This plate joins a balancer arm's mast to the spindle it slews on, and holds the slew brake. Datum: the slew axis and the plate's underside.

Below is the spindle's 108 mm flange; its 55.8 mm spigot reaches 26 mm up. On top stands the mast, a 90 mm square steel tube, central. The brake caliper hangs under the plate, 135° round from the arm's forward direction. Its two M8 screws are at radius 209, 13 mm either side of that line, and reach 13 mm above the underside. Its pads work at radius 176.

A fixed buffer, 40 mm across, stands at radius 125 and spans the plate's height. The plate must stop the arm against it from both sides and still allow 300° of turn.

Loads: 2.33 kN·m of tilt, 206 N·m of braking. Indoors. 40 a year.

Two jobs share one plate: passing the tilt from spindle to mast, and reaching out to the caliper. S355 welds well to both neighbours, and laser cutting gives disc and arm in one outline.

The body is 200 across, so it passes the buffer's inner edge at radius 105 with 5 to spare. It is 20 thick, which leaves 6 of the spigot standing above it for a second weld and gives the caliper's screws their full 13 of thread.

The arm's neck is the stop. At 22 wide it allows 360 − 2 × asin(31/125) = 331°; at the head's full 44 it would be 321°. Braking pulls 1,170 N at radius 176, which bends the neck just beyond its 10 mm root fillets at about 50 MPa. Past radius 152 the arm widens to 44 to hold both screws. Their threads are tapped after welding.

The part in CadQuery (millimetres):

```python
"""Mast plate. Its arm carries the slew caliper, and the arm's neck meets the buffer."""

import cadquery as cq

SLEW_DISC_D = 380
SLEW_SPIGOT_D = 56
CALIPER_BOLTS = [(19, -13), (19, 13)]
MAST_PLATE_D, MAST_PLATE_T, BRAKE_ARM_W, BRAKE_ARM_AT, BRAKE_ARM_END = 200, 20, 44, 135, 32
BRAKE_NECK_W, BRAKE_NECK_TO = 22, 152

head = SLEW_DISC_D / 2 + BRAKE_ARM_END - BRAKE_NECK_TO

# The arm is drawn along +X and turned to its angle at the end.
neck = (
    cq.Workplane("XY")
    .center(BRAKE_NECK_TO / 2 + 1, 0)
    .rect(BRAKE_NECK_TO, BRAKE_NECK_W)
    .extrude(MAST_PLATE_T)
)
arm_head = (
    cq.Workplane("XY")
    .center(BRAKE_NECK_TO + head / 2, 0)
    .rect(head, BRAKE_ARM_W)
    .extrude(MAST_PLATE_T)
    .edges("|Z")
    .fillet(5)
)
neck_corners = cq.selectors.BoxSelector(
    (BRAKE_NECK_TO - 1, -BRAKE_NECK_W / 2 - 1, 0),
    (BRAKE_NECK_TO + 1, BRAKE_NECK_W / 2 + 1, MAST_PLATE_T),
)

plate = (
    cq.Workplane("XY")
    .circle(MAST_PLATE_D / 2)
    .extrude(MAST_PLATE_T)
    .union(neck)
    .edges("|Z")
    .edges("<X")
    .fillet(10)
    .union(arm_head)
    .edges("|Z")
    .edges(neck_corners)
    .fillet(5)
    .faces(">Z")
    .workplane(origin=(0, 0, MAST_PLATE_T))
    .hole(SLEW_SPIGOT_D)
    .pushPoints([(SLEW_DISC_D / 2 + x, y) for x, y in CALIPER_BOLTS])
    .hole(8)
)

result = plate.rotate((0, 0, 0), (0, 0, 1), BRAKE_ARM_AT)
```
